A rover's wheel drive needs the central pinion of its planetary stage, driven by a rotor shaft at up to 2,200 rpm and passing 1.7 N m steadily and 4.4 N m at peak, in grease. It turns three planets of 42 teeth, module 0.8, 20 degrees, profile shift -0.3, on an orbit of 21.6 mm radius inside a ring of 96 teeth; from the shaft's end face the planets lie 2.8 to 12.8 mm out, nothing may reach beyond 14, and the shaft, 15 mm across there, has a 7.00 mm reamed bore 16 deep. The stage is slid together blind, with the planets already in place; 80 a year.

Ring and planets leave 96 - 2 × 42 = 12 teeth. So few teeth are undercut at the root unless shifted by about (17 - 12) / 17 = 0.29. A shift of +0.3 avoids that and balances the planets' -0.3, so the orbit stays at 21.6 mm.

At peak each planet takes 4.4 / 3 / 0.0048 = 306 N on these small teeth, and every sun tooth is loaded nearly three times a turn. I use 16MnCr5, hobbed and case-hardened.

The head is 13 mm long. Its last millimetre is chamfered to lead the teeth in between planets that can't be seen, which leaves 9.2 mm of full teeth in mesh.

A key would not fit on a pinion this small. The shank is ground to 7.025 mm, 15 long, and pressed in. With a friction of 0.1 the fit holds about 30 N m, and the shank sees 65 MPa in torsion. It is thinner than the tooth roots (8.1 mm), so the teeth end in a shoulder against the shaft.

CAD program (FreeCAD, mm):

```python
"""Sun gear."""

import FreeCAD as App
import Part
from FreeCAD import Vector
from math import acos, cos, degrees, pi, radians, sin, tan

MODULE, SUN_TEETH, SHIFT, BACKLASH = 0.8, 12, 0.3, 0.04
SUN_W = 13
SUN_LEAD = 1
SUN_SHANK_D = 7
SUN_SHANK_L = 15


def polar(r, angle):
    return Vector(r * cos(radians(angle)), r * sin(radians(angle)), 0)


def chamfered(cylinder, z, size):
    """The cylinder with its rim at height z chamfered."""
    rim = [e for e in cylinder.Edges if abs(e.CenterOfMass.z - z) < 1e-4]
    return cylinder.makeChamfer(size, rim)


def tooth_flanks(teeth, shift, thinner, addendum=1.0, dedendum=1.25):
    """Points on both involute flanks of each tooth, 20 degrees, in order round the wheel."""
    pitch_r, angle = MODULE * teeth / 2, radians(20)
    base, root, tip = pitch_r * cos(angle), pitch_r + MODULE * (shift - dedendum), pitch_r + MODULE * (shift + addendum)
    at_base = (MODULE * (pi / 2 + 2 * shift * tan(angle)) - thinner) / (2 * pitch_r) + tan(angle) - angle
    radii = [root + (tip - root) * k / 4 for k in range(5)]
    rolls = [acos(min(base / r, 1)) for r in radii]
    flank = [(r, degrees(at_base - tan(a) + a + 0.3 * max(base / r - 1, 0))) for r, a in zip(radii, rolls)]
    return [[polar(r, 360 * k / teeth + side * half) for r, half in flank[::-side]] for k in range(teeth) for side in (-1, 1)]


def gear_outline(flanks):
    edges = []
    for flank, following in zip(flanks, flanks[1:] + flanks[:1]):
        spline = Part.BSplineCurve()
        spline.interpolate(flank)
        edges.append(spline.toShape())
        a, b = flank[-1], following[0]
        middle = (a + b) * (a.Length / (a + b).Length)
        edges.append(Part.Arc(a, middle, b).toShape())
    return Part.Face(Part.Wire(edges))


SUN_TIP_D = MODULE * (SUN_TEETH + 2 + 2 * SHIFT)

shank = Part.makeCylinder((SUN_SHANK_D + 0.025) / 2, SUN_SHANK_L, Vector(0, 0, -SUN_SHANK_L))
shank = chamfered(shank, -SUN_SHANK_L, 0.5)
head = Part.makeCylinder((SUN_TIP_D + 1) / 2, SUN_W)
head = chamfered(head, SUN_W, SUN_LEAD + 0.5)  # its chamfer leads the teeth in between the planets

gear = gear_outline(tooth_flanks(SUN_TEETH, SHIFT, BACKLASH)).extrude(Vector(0, 0, SUN_W))
result = gear.common(head).fuse(shank).removeSplitter()
Part.show(result)
```
